The rear wheel of a survey cart must turn an encoder without slip, so its axle rotates with it. Positions are from the wheel's mid-plane, positive toward the encoder.

- Hub: aluminium, 48 mm wide and centred, bore 14 H7, with a keyway for a 5 x 5 x 20 key. It is fitted from the encoder's side and must not shift sideways.
- Bearings: two 6001 (12 x 28 x 8), with inner rings from +30 to +38 and from -30.5 to -38.5. Both inner rings must be held endways on the axle.
- Encoder coupling: 6 mm bore, gripping from +41.5 to +50.5.
- Load: 180 N at the wheel's middle.
- Wet, gritty roads, up to 45 °C.
- 30 a year.

Every seat on this axle is round and has to run true, so it is turned from 303 stainless, which cuts freely and stands road water. The three fitted seats are ground in one holding.

The diameters step down from a 16 mm collar. The hub comes on from the encoder's side and stops against the collar, whose other face is the far bearing's shoulder. The hub seat is 14.04 mm, a press fit, and a slight taper beyond it leads the hub on. The 3 mm deep keyway backs up the press fit.

The bearing seats are 12.01 mm. Each inner ring sits between its shoulder and a circlip in an 11.5 mm groove. A 6 mm stub, 10 mm long, reaches through the coupling's grip.

With the bearings 68.5 mm apart, 180 N bends the middle with 3.1 N m. Even a plain 11 mm core, allowing for the keyway, sees only 24 MPa.

CAD program (CadQuery, mm):

```python
"""Rear axle."""

import cadquery as cq

LEAD_IN = 0.5
WHEEL_W = 48
FORK_GAP = 55
AXLE_D = 12
BEARING_W = 8
SPACER_D = 16
JOURNAL_D, HUB_BORE, HUB_PRESS = AXLE_D + 0.01, 14, 0.04  # the rear axle turns: k5 seats for its inner rings, and an s6 seat for the hub's H7 bore
KEY_W = 5
KEY_L = 20
KEY_SHAFT = 3
CLIP_D, CLIP_SLOT = 11.5, 1.1  # DIN 471
CHEEK_LIP, FLOAT = 2.5, 0.5  # each fork cheek has a lip this thick on the wheel's side of its bearing; the encoder's bearing lies against its lip, the other floats so far off its own
SHOULDER_Z = (-FORK_GAP / 2 - CHEEK_LIP - FLOAT, FORK_GAP / 2 + CHEEK_LIP)  # each inner ring has its own shoulder and circlip
CLIP_Z = (SHOULDER_Z[0] - BEARING_W, SHOULDER_Z[1] + BEARING_W)
AXLE_TIP, STUB_D, STUB_L = 2.5, 6, 10


def spin(profile):
    """Revolves a profile of (radius, z) about Z."""
    return cq.Workplane("XZ").polyline(profile).close().revolve(360, (0, 0, 0), (0, 1, 0))


def journal(k):
    """From the rear axle's tip to the shoulder behind a bearing."""
    side, r = 2 * k - 1, JOURNAL_D / 2
    tip = CLIP_Z[k] + side * AXLE_TIP
    return [(r - LEAD_IN, tip), (r, tip - side * LEAD_IN), (r, SHOULDER_Z[k])]


HUB_SEAT_R, STUB_Z = (HUB_BORE + HUB_PRESS) / 2, CLIP_Z[1] + AXLE_TIP
OUTER_HALF = [*journal(0), (SPACER_D / 2, SHOULDER_Z[0])]
INNER_HALF = [(STUB_D / 2 - LEAD_IN, STUB_Z + STUB_L), (STUB_D / 2, STUB_Z + STUB_L - LEAD_IN), (STUB_D / 2, STUB_Z), *journal(1), (HUB_SEAT_R - 0.1, SHOULDER_Z[1]),
              (HUB_SEAT_R, WHEEL_W / 2), (HUB_SEAT_R, -WHEEL_W / 2), (SPACER_D / 2, -WHEEL_W / 2)]  # a slight taper leads the hub on, up to the collar
CLIP_GROOVES = [(CLIP_Z[0] - CLIP_SLOT, CLIP_Z[0]), (CLIP_Z[1], CLIP_Z[1] + CLIP_SLOT)]

axle = spin([(0, OUTER_HALF[0][1]), *OUTER_HALF, *INNER_HALF[::-1], (0, INNER_HALF[0][1])])
for z0, z1 in CLIP_GROOVES:
    axle = axle.cut(spin([(CLIP_D / 2, z0), (AXLE_D, z0), (AXLE_D, z1), (CLIP_D / 2, z1)]))
keyway = (
    cq.Workplane("YZ")
    .workplane(offset=HUB_BORE / 2 - KEY_SHAFT)
    .slot2D(KEY_L, KEY_W, 90)
    .extrude(KEY_W)
)

result = axle.cut(keyway)
```
